Background: in a camera gimbal, this part is driven by the roll motor and reaches sideways to the arm that holds the tilt motor.

Measured from the roll motor's axis, with x towards the arm:
- Motor base, on one side: four M2 threads on a 12 mm circle, at 45° to x. Three 0.8 mm leads leave it at x = 10.7. They must pass through the part, turn back and enter the motor's 3 mm shaft bore at the centre.
- Arm, on the other side: 4 mm thick, end face against this part, with two M2.5 threads at x = 34.5, y = ±7.5.
- Three more leads come round the arm's end on the motor's side and need the same way into the shaft.
- A hard landing twists the part about x with 0.5 N·m.
- Low mass; dry outdoor use.
- Quantity: 2,000 a year.

Two flat joints and some wire openings need no more than a plate: 2 mm 6061-T6, milled, tumbled and anodised. A 24.5 mm disc covers the screw circle, an 18.5 mm neck saves weight, and the end flares back to 24.5 mm to give the two M2.5 screws edge room.

One window, 11 mm wide from x = 9.5 to 30, serves both sets of leads. It opens over the point where the motor's own leads come out, and lets the other three cross from the motor's side. All six then enter the shaft through a 5 mm hole, chamfered 0.4 mm on the side where they bend.

The window leaves two bars of 3.75 × 2 mm, 14.75 mm between centres. If they carry the whole twist in bending, each takes 500 / 14.75 = 34 N over half of 20.5 mm. That is 347 N·mm, or about 140 MPa, half of yield.

CAD program (CadQuery, mm):

```python
"""Roll link."""

import math
import cadquery as cq

M2 = dict(d=2, pitch=0.4, drill=1.6, clear=2.2)
M2_5 = dict(d=2.5, pitch=0.45, drill=2.05, clear=2.7)
DISC_PCD = 12  # four screws in the disc
DISC_HOLES = [(DISC_PCD / 2 * math.cos(a), DISC_PCD / 2 * math.sin(a)) for a in map(math.radians, range(45, 360, 90))]
LINK_T = 2
LINK_W = 24.5  # disc and flared end
NECK_W = 18.5
WIRE_HOLE = 5
WIRE_EDGE = 0.4  # chamfer on the side where the wires bend into it
CORNER_PITCH = 15  # the two screws into the arm's end
INSIDE_R = 1.7
EDGE_BREAK = 0.25  # chamfer round the outline and the window, on the lower face
FLARE = 3.5
ROLL_LINK_L = 36.5
ROLL_WINDOW = (9.5, 30)
ROLL_FLARE_AT = 23
WINDOW_W = 11
ARM_T = 4


def corner_holes(x):
    return [(x, -CORNER_PITCH / 2), (x, CORNER_PITCH / 2)]


def flared_plate(disc_d, neck_w, flare_from, flare_to, length):
    side = [(0, neck_w / 2), (flare_from, neck_w / 2), (flare_to, LINK_W / 2), (length, LINK_W / 2)]
    return (
        cq.Workplane("XY")
        .polyline([(x, -y) for x, y in side] + side[::-1])
        .close()
        .extrude(LINK_T)
        .union(cq.Workplane("XY").circle(disc_d / 2).extrude(LINK_T))
        .edges("|Z")
        .filter(lambda e: abs(abs(e.Center().y) - neck_w / 2) < 0.01)
        .fillet(INSIDE_R)
    )


length = ROLL_LINK_L
flare_at = ROLL_FLARE_AT
window = ROLL_WINDOW

opening = (
    cq.Workplane("XY", origin=(sum(window) / 2, 0, 0))
    .rect(window[1] - window[0], WINDOW_W)
    .extrude(LINK_T)
    .edges("|Z")
    .fillet(INSIDE_R)
)

link = (
    flared_plate(LINK_W, NECK_W, flare_at, flare_at + FLARE, length)
    .cut(opening)
    .faces("<Z")
    .edges()
    .chamfer(EDGE_BREAK)
)
link = (
    link.faces("<Z")
    .workplane(origin=(0, 0, 0))
    .cskHole(WIRE_HOLE, WIRE_HOLE + 2 * WIRE_EDGE, 90)
)
link = (
    link.faces(">Z")
    .workplane(origin=(0, 0, 0))
    .pushPoints(DISC_HOLES)
    .hole(M2["clear"])
)
link = (
    link.faces(">Z")
    .workplane(origin=(0, 0, 0))
    .pushPoints(corner_holes(length - ARM_T / 2))
    .hole(M2_5["clear"])
)

result = link
```
